The rear wheel of a rubber-tracked robot is built up on a hub: an inner drum, a toothed ring that drives the belt's lugs, and an outer drum. This last piece is wanted, 120 a year, two per robot.

All depths are from the ring's outer face, outward:
- The ring is 88 mm across, and the belt must run level over it; the belt's outer strip is 21 mm wide.
- The hub's barrel, 37.9 mm in diameter, stands out by 21 mm and centres the drum.
- Two M6 screws, 24 mm each side of the axis, clamp drum and ring to the hub.
- The axle ends in a 20 mm washer at 20 to 22 mm, under an M8 button screw with a 14 mm head. Both stay still while the drum turns, and a key must reach the screw.
- Load: belt pull up to 550 N and 314 N of weight. Wet grit.

Everything here is round but the two screw holes, so it is turned from 6061-T6 bar and then drilled. Aluminium stands up to grit under the belt, and anodising guards it against the wet.

The rim is 88 mm across to match the ring. At 26 mm, the drum is 5 mm wider than the belt's strip, so the belt may wander a little without hanging over.

A 38 mm bore takes the hub's barrel with 0.1 mm of clearance. It is 21.5 mm deep, so the drum seats on the ring and not on the barrel's end.

The remaining 4.5 mm forms a floor that covers the hub's end. Its 22 mm hole clears the fixed 20 mm washer by 1 mm all round and lets a key in to the axle screw. The M6 heads bear on the flat outer face, and the solid section under them passes the clamping force straight to the ring.

The model, in CadQuery:

```python
"""Drive drum."""

import cadquery as cq

WHEEL_R = 44
TRACK_W = 60
GROOVE_W = 18
WHEEL_W, DRUM_W, CAP_T = 62, (TRACK_W - GROOVE_W) / 2, 3
DRUM_SCREWS = [(-24, 0), (24, 0)]
HUB_BARREL_D = 38
CLEAR = {3: 3.4, 4: 4.5, 5: 5.5, 6: 6.6, 8: 9}

width = WHEEL_W + CAP_T - DRUM_W - GROOVE_W
barrel = cq.Workplane("XY").circle(HUB_BARREL_D / 2).extrude(DRUM_W + 0.5)

result = (
    cq.Workplane("XY")
    .circle(WHEEL_R)
    .circle(22 / 2)
    .extrude(width)
    .cut(barrel)
    # lead-in chamfers at both ends
    .faces("<Z or >Z")
    .edges()
    .chamfer(0.5)
    .faces(">Z")
    .workplane(origin=(0, 0, width))
    .pushPoints(DRUM_SCREWS)
    .hole(CLEAR[6])
)
```
